Two small cable connectors for a robot's wrist motor have to be held side by side on the flat flank of the forearm, under a cover that leaves 19.5 mm of height. Their sockets are 7 × 6 mm, snap into a 1.5 mm panel, and sit 11 mm apart with their axes 11 mm above the flank, parallel to it. Taking the point midway between them as datum, the flank is open beneath them and solid only from 19.5 mm to one side, a cover boss begins 37 mm out on that side, mating pushes with about 30 N, and 300 are needed a year.

The sockets' barbs want a 1.5 mm panel, so the whole bracket is 1.5 mm DC01 sheet, laser cut, bent once and zinc plated.

The upright leg is 24 mm wide and 17 mm high, which leaves 2.5 mm under the cover. Its two windows are 7.4 × 6.4 mm, giving each socket 0.4 mm of play.

There is no metal under the connectors to screw to. The foot therefore runs out sideways to 36 mm from the datum, and its two M3 holes stand at 24 and 32 mm, both over solid flank and short of the boss.

Mating twists the foot between the leg and the first screw: 30 N × 11 mm over 0.31 × 12.5 × 1.5² = 8.7 mm³ gives 38 MPa of shear, which mild steel carries easily.

The part in CadQuery (millimetres):

```python
"""J6 link bracket. The origin lies on the flank, 11 below the point midway between the connectors; the solid flank is toward -x."""

import math
import cadquery as cq

CLEARANCE = {2.5: 2.9, 3: 3.4, 4: 4.5, 5: 5.5, 6: 6.6, 8: 8.4}

# Slim latching wire-to-wire connectors, whose sockets snap into the bracket: x, wide, high
J6_POWER_LINK, J6_SIGNAL_LINK = (-5.5, 7, 6), (5.5, 7, 6)  # 9.2 across the corners, so they can be threaded through the arm's hollow joints
LINK_AXIS = 11
LINK_PLAY = 0.4

# The foot lies toward +y, and the connectors stand in the upright leg
half, high, foot_end = 12, 17, -36
screws = [(-32, 8.5), (-24, 8.5)]
JUNCTION_T, JUNCTION_FOOT = 1.5, 14

t = JUNCTION_T

# The foot, from where the bend ends
foot = (
    cq.Workplane("XY")
    .polyline([(half, t), (half, JUNCTION_FOOT), (foot_end, JUNCTION_FOOT), (foot_end, t)])
    .close()
    .pushPoints(screws)
    .circle(CLEARANCE[3] / 2)
    .extrude(t)
)

# The bend between a foot on z = 0 and a leg behind y = 0, and the leg
s = math.sqrt(0.5)
leg = (
    cq.Workplane("YZ")
    .moveTo(t, 0)
    .lineTo(t, t)
    .threePointArc((t - t * s, 2 * t - t * s), (0, 2 * t))
    .lineTo(0, high)
    .lineTo(-t, high)
    .lineTo(-t, 2 * t)
    .threePointArc((t - 2 * t * s, 2 * t - 2 * t * s), (t, 0))
    .close()
    .extrude(half, both=True)
)

bracket = foot.union(leg)
for x, link_wide, link_high in (J6_POWER_LINK, J6_SIGNAL_LINK):
    window = (
        cq.Workplane("XZ")
        .center(x, LINK_AXIS)
        .rect(link_wide + LINK_PLAY, link_high + LINK_PLAY)
        .extrude(t)
    )
    bracket = bracket.cut(window)

result = bracket
```
